We need a cover for the inner side of a toy pony's left foreleg. It also has to stop the leg from swinging on the body. x runs left from the middle plane, y back from the axle, z up from the floor.

The body's flat seat lies at x 33. It has a free round hole at (y 10, z 88.5), 10.6 wide at the mouth and 10.5 at 5 deep. The outer leg shell sends a peg, 5.7 thick here, through the cover at (15, 108), and a 6.1 post at (12.5, 98.5). When a child pulls the wheel with 90 N, the hole must take 395 N sideways.

The shell meets the cover at x 46.5 up to z 40, going to 44.5 at z 68, 42 at z 95 and 38 at the leg's top, z 117, and, round the heel, stepping out to 60 as 0.67y + 0.74(z - 22.5) falls from 0.6 to -8. Its 5.4 mm bosses for 2.6 screws end at x 44.5 (y 3.5, z 61) and x 52 (-3, 14). Yearly number: 100,000.

The free hole in the body is the key against swinging. A sleeve, 10.4 outside and 8 inside, stands 5 into it with 0.1 of play. Its section of 34.7 mm² carries 395 N at 11 MPa. Hollow, its wall is 1.2 and moulds without a sink mark; a solid stud would be far thicker than the 1.8 wall round it.

The cover is injection moulded in ABS and drawn along the axle. Its top is flat at x 33, to lie on the seat. The holes for peg and post are 5.8 and 6.4, so both pass freely.

Two wells open toward the pony's middle, where the screw heads are hidden. Their tubes are recessed 1.5 to locate the shell's bosses. At three heights, short lugs on both edges stand 1.3 into the shell and keep the long joint in line.

CAD program (CadQuery, mm):

```python
"""Left foreleg cover."""

import math
import cadquery as cq

LIMB_WALL = 1.8
FLOOR = 1.6
SPIGOT = 1.5
DRAFT = 0.6
POCKET_RIB = 1.3
FAIRNESS = 0.06  # how closely a skin follows its sections
BEYOND = 50  # bosses and ribs run on this far, and end where they meet the wall
BIG = dict(clear=2.9, boss=5.4, well=5.4, tube=8.0)
WHEEL_D = 45
AXLE_Z = WHEEL_D / 2
FORELEG = [
    (9, 2, 2, 0, 0), (15, -12, 17, 10.5, 8.5), (26, -14.5, 25, 13.5, 10.5), (40, -11, 27, 14, 11), (55, -11, 25, 13.5, 11.5),
    (68, -12.5, 21, 13, 12), (84, -9, 23.5, 12, 12.5), (100, -2, 28, 12, 11.5), (112, 6, 26, 9.5, 7.5), (117, 16.5, 16.5, 0, 0),
]
LEG_FULLNESS = 2.4
LEG_SEAM = [(-5, 46.5), (40, 46.5), (68, 44.5), (95, 42), (125, 36.5)]  # z, x
SEAM_STEP, SEAM_STEP_SLANT = [(-60, 60), (-8, 60), (8, 35)], 42  # the seam steps out round the heel: distance above the axle along the slant, x
ANKLE_BEND = [(0, 44.5, 66, 0), (1, 45, 56, 4), (2, 45.5, 46, 14), (3, 46.5, 38.5, 28), (4, 49, 32.5, 43), (5, 53, 27, 59), (6, 60, 23.3, 77), (7, 68.5, AXLE_Z, 90)]
DRUM_D = 38.4
DRUM_TAPER = 0.025
HEEL = (34, 56)
LEG = dict(seat=33, peg=(15, 108), post=(12.5, 98.5), wires=(10, 88.5), screws=[(3.5, 61, 44.5), (-3, 14, 52)])
PEG_D = 5.5
POST_D = 6
WIRE_HOLE = 8
PEG_REACH = 6
SLEEVE_D = 10.4
SLEEVE_REACH = 5
HIP_PLAY = 0.1
LUG_HEIGHTS, LUG_PROUD = (52, 74, 94), 1.3  # lugs on a cover's rim


def tan(degrees):
    return math.tan(math.radians(degrees))


def polar(r, degrees):
    return r * math.cos(math.radians(degrees)), r * math.sin(math.radians(degrees))


def between(table, s):
    """The value at s on straight lines through the table's points."""
    k = min(max(sum(row[0] <= s for row in table), 1), len(table) - 1)
    (a, p), (b, q) = table[k - 1], table[k]
    return p + (q - p) * min(max((s - a) / (b - a), 0), 1)


class Fair:
    """Fair curves through rows of sizes. An end that is shut closes as a dome."""

    def __init__(self, rows, shut=(False, False)):
        self.rows, self.shut, self.span = rows, shut, (-shut[0], shut[1])
        self.t = [self.angle(row[0]) for row in rows]
        steps = [b - a for a, b in zip(self.t, self.t[1:])]
        rates = [[(q - p) / h for p, q in zip(a, b)] for a, b, h in zip(rows, rows[1:], steps)]
        self.bend = [[0] * len(rows[0]) for _ in rows]
        for _ in range(40):
            for k in range(1, len(rows) - 1):
                g, h = steps[k - 1], steps[k]
                self.bend[k] = [(6 * (q - p) - g * a - h * b) / (2 * (g + h)) for p, q, a, b in zip(rates[k - 1], rates[k], self.bend[k - 1], self.bend[k + 1])]

    def angle(self, s):
        share = min(max((s - self.rows[0][0]) / (self.rows[-1][0] - self.rows[0][0]), 0), 1)
        return math.acos(-self.span[0] - (self.span[1] - self.span[0]) * share) if any(self.shut) else share

    def __call__(self, s):
        t = self.angle(s)
        k = min(sum(knot <= t for knot in self.t), len(self.t) - 1)
        h = self.t[k] - self.t[k - 1]
        u = (t - self.t[k - 1]) / h
        return [p + (q - p) * u - h * h * u * (1 - u) * ((2 - u) * a + (1 + u) * b) / 6 for p, q, a, b in zip(self.rows[k - 1], self.rows[k], self.bend[k - 1], self.bend[k])][1:]

    def stations(self, count, tip=0.035):
        a, b = self.t[0] + tip * self.shut[0], self.t[-1] - tip * self.shut[1]
        turns = [a + (b - a) * k / (count - 1) for k in range(count)]
        shares = [(-math.cos(t) - self.span[0]) / (self.span[1] - self.span[0]) for t in turns] if any(self.shut) else turns
        return [self.rows[0][0] + (self.rows[-1][0] - self.rows[0][0]) * share for share in shares]


def skin(rings, inset=0):
    """A smooth solid through rings of points, or the one that lies so far inside it."""
    count, last = len(rings[0]), len(rings) - 1
    centre = lambda ring: sum(ring, cq.Vector()) * (1 / count)
    normal = lambda i, j: (rings[i][(j + 1) % count] - rings[i][j - 1]).cross(rings[min(i + 1, last)][j] - rings[max(i - 1, 0)][j]).normalized()
    way = math.copysign(inset, normal(last // 2, 0).dot(rings[last // 2][0] - centre(rings[last // 2])) * inset)
    moved = [[p - normal(i, j) * way for j, p in enumerate(ring)] for i, ring in enumerate(rings)]
    for i in (0, last):  # flat ends
        axis = (rings[i][0] - rings[i][count // 2]).cross(rings[i][count // 4] - rings[i][3 * count // 4]).normalized()
        middle = centre(moved[i])
        moved[i] = [p - axis * axis.dot(p - middle) for p in moved[i]]
    side = cq.Face.makeSplineApprox([ring + ring[:1] for ring in moved], FAIRNESS, minDeg=3)
    rims = sorted(side.Edges(), key=lambda edge: (edge.startPoint() - edge.endPoint()).Length)[:2]
    ends = [cq.Face.makeFromWires(cq.Wire.assembleEdges([rim])) for rim in rims]
    return cq.Workplane(obj=cq.Solid.makeSolid(cq.Shell.makeShell([side, *ends])))


def spun(x, at, profile):
    """A solid of revolution along X, from (height, radius) corners. It stands at x, and at the point (y, z)."""
    return cq.Workplane("XY", origin=(x, *at)).polyline(profile).close().revolve(360, (0, 0, 0), (1, 0, 0))


def boss(x, at, d, length=BEYOND, lead=0):
    """A round boss or core pin that widens from its free end, which lies at x."""
    way = math.copysign(1, length)
    tip = [(0, d / 2 - lead), (way * lead, d / 2)] if lead else [(0, d / 2)]
    return spun(x, at, [(0, 0), *tip, (length, d / 2 + (abs(length) - lead) * tan(DRAFT)), (length, 0)])


def bore(x, at, d, depth, lead=0.3):
    """A cored hole with a lead-in at its mouth, which lies at x."""
    way = math.copysign(1, depth)
    return spun(x, at, [(-way * 0.2, 0), (-way * 0.2, d / 2 + lead + 0.2), (way * lead, d / 2), (depth, d / 2 - (abs(depth) - lead) * tan(DRAFT)), (depth, 0)])


def well(x, at, screw, length=BEYOND):
    """The room for a screw's head, from its seat at x outward, with the hole through the floor."""
    way, r = math.copysign(1, length), screw["well"] / 2
    under = -way * (FLOOR + 0.1)
    return spun(x, at, [(under, 0), (under, screw["clear"] / 2), (0, screw["clear"] / 2), (0, r), (length, r + abs(length) * tan(DRAFT)), (length, 0)])


def socket_tube(x, at, screw, length=BEYOND):
    """The tube round a screw's well. Its end is recessed to locate the boss that bears at x."""
    rim = x - math.copysign(SPIGOT, length)
    return boss(rim, at, screw["tube"], length).cut(bore(rim, at, screw["boss"] + 0.25, math.copysign(SPIGOT, length), 0.2))


def rib(x, a, b, z, length, thick):
    """A rib from y = a to y = b that thickens toward -X from its free edge, which lies at x."""
    long, grow = abs(b - a), length * tan(DRAFT)
    corner = cq.Plane(origin=(x, min(a, b), z - thick / 2), xDir=(0, 1, 0), normal=(0, 0, 1))
    return cq.Workplane(corner).wedge(long, length, thick, -grow, -grow, long + grow, thick + grow, centered=False)


def leg_seam(y, z):
    across, up = polar(1, 90 - SEAM_STEP_SLANT)
    return max(between(LEG_SEAM, z), between(SEAM_STEP, y * across + (z - AXLE_Z) * up))


def leg_rings():
    """Sections of the shank, which fan round the ankle, where it blends into the drum."""
    rows, bend, n = Fair(FORELEG, (True, True)), Fair(ANKLE_BEND), LEG_FULLNESS

    def outside(x, y, z):
        front, rear, inner, outer = rows(z)
        u, v = x - between(LEG_SEAM, z), y - (front + rear) / 2
        full = (abs(u / max(outer if u > 0 else inner, 0.01)) ** n + abs(2 * v / max(rear - front, 0.01)) ** n) ** (1 / n)
        shank = math.hypot(u, v) * (1 - 1 / max(full, 1e-6)) + 2 * max(FORELEG[0][0] - z, 0)
        seam, r = leg_seam(y, z), DRUM_D / 2
        heel = max(min(seam, HEEL[1]) - x, 0) / (min(seam, HEEL[1]) - HEEL[0])
        drum = r * ((math.hypot(y, z - AXLE_Z) / r) ** 2.2 + heel**2.2) ** (1 / 2.2) - r + DRUM_TAPER * abs(x - seam)
        blend = min(max((z - AXLE_Z + 0.8 * y) / 3, 1), 5)
        return min(shank, drum) - max(blend - abs(shank - drum), 0) ** 2 / (4 * blend)

    def ring(x, y, z, tilt, count=48):
        points, (c, s) = [], polar(1, tilt)
        for k in range(count):
            u, v = polar(1, 360 * k / count)
            near, far = 0, 32
            for _ in range(18):
                r = (near + far) / 2
                near, far = (near, r) if outside(x + r * u * c, y + r * v, z + r * u * s) > 0 else (r, far)
            points.append(cq.Vector(x + r * u * c, y + r * v, z + r * u * s))
        return points

    middle = lambda z: (rows(z)[0] + rows(z)[1]) / 2
    shank = [ring(between(LEG_SEAM, z), middle(z), z, 0) for z in rows.stations(72)[::-1] if z > ANKLE_BEND[0][2] + 1]
    ankle = [ring(x, middle(z) * math.cos(math.radians(tilt)), z, tilt) for x, z, tilt in map(bend, bend.stations(37))]
    return shank + ankle


def cover_zone():
    """All that lies on the cover's side of a leg's seam."""
    across, up = polar(1, 90 - SEAM_STEP_SLANT)
    slant = cq.Plane(origin=(0, -60 * up, AXLE_Z + 60 * across), xDir=(0, across, up), normal=(0, up, -across))
    step = cq.Workplane(slant).polyline([*SEAM_STEP, (SEAM_STEP[-1][0], 0), (SEAM_STEP[0][0], 0)]).close().extrude(120)
    return (
        cq.Workplane("ZX", origin=(0, -80, 0))
        .polyline([(-60, LEG_SEAM[0][1]), *LEG_SEAM[1:], (160, LEG_SEAM[-1][1]), (160, -10), (-60, -10)])
        .close()
        .extrude(160)
        .union(step)
    )


def drafted(d, long):
    """The diameter of a boss so far behind its lead-in."""
    return d + 2 * long * tan(DRAFT)


def seat_flat(inset=0):
    """What is taken off the top of a leg's cover, where it lies on the body."""
    x = LEG["seat"] + inset
    return cq.Workplane("XZ", origin=(0, 60, 0)).polyline([(x, 130), (x, 86), (x - 4, 68), (0, 68), (0, 130)]).close().extrude(120)


def cover_outside(rings):
    """The leg's inner side, with its flat for the body, the screws' wells, holes for peg and post, and the sleeve that keys it to the body."""
    face = LEG["seat"]
    part = skin(rings).cut(seat_flat())
    for y, z, x in LEG["screws"]:
        part = part.cut(well(x - FLOOR, (y, z), BIG, -BEYOND))
    part = part.union(boss(face - SLEEVE_REACH, LEG["wires"], SLEEVE_D, SLEEVE_REACH + 3, lead=0.4))
    part = part.cut(bore(face - SLEEVE_REACH, LEG["wires"], drafted(WIRE_HOLE, SLEEVE_REACH + 3), SLEEVE_REACH + 6, 0.1))
    holes = (("peg", drafted(PEG_D, PEG_REACH + 2 * LIMB_WALL) + HIP_PLAY), ("post", POST_D + 0.4))
    for name, d in holes:
        part = part.cut(bore(face, LEG[name], d, LIMB_WALL + 0.2, 0.2))
    return part


def shell_zone():
    """All that lies on the outer shell's side of a leg's seam."""
    return cq.Workplane("XY", origin=(-5, -75, -50)).box(110, 150, 200, centered=False).cut(cover_zone())


def rim_lugs():
    """Short ribs on both edges of a cover; their tips stand into the shell and line the two up."""
    rows, lugs = Fair(FORELEG, (True, True)), cq.Workplane("XY")
    for z in LUG_HEIGHTS:
        x = between(LEG_SEAM, z)
        for edge, way in ((0, 1), (1, -1)):
            y, slope = rows(z)[edge], rows(z + 0.5)[edge] - rows(z - 0.5)[edge]
            inside = y + way * (LIMB_WALL * math.hypot(1, slope) + 0.25 + abs(slope) * POCKET_RIB / 2)
            lugs = lugs.add(rib(x - 0.2, y, inside + way * 1.2, z, 12, POCKET_RIB))
            lugs = lugs.add(rib(x + LUG_PROUD, inside, inside + way * 1.6, z, 14, POCKET_RIB + 0.1))
    return lugs


def cover_hollow(rings):
    """The room in a cover, less its tubes and lugs."""
    room = skin(rings, LIMB_WALL).cut(seat_flat(LIMB_WALL)).union(shell_zone())
    for y, z, x in LEG["screws"]:
        room = room.cut(socket_tube(x, (y, z), BIG, -BEYOND))
    return room.cut(rim_lugs())


rings = leg_rings()
result = cover_outside(rings).cut(cover_hollow(rings))
```
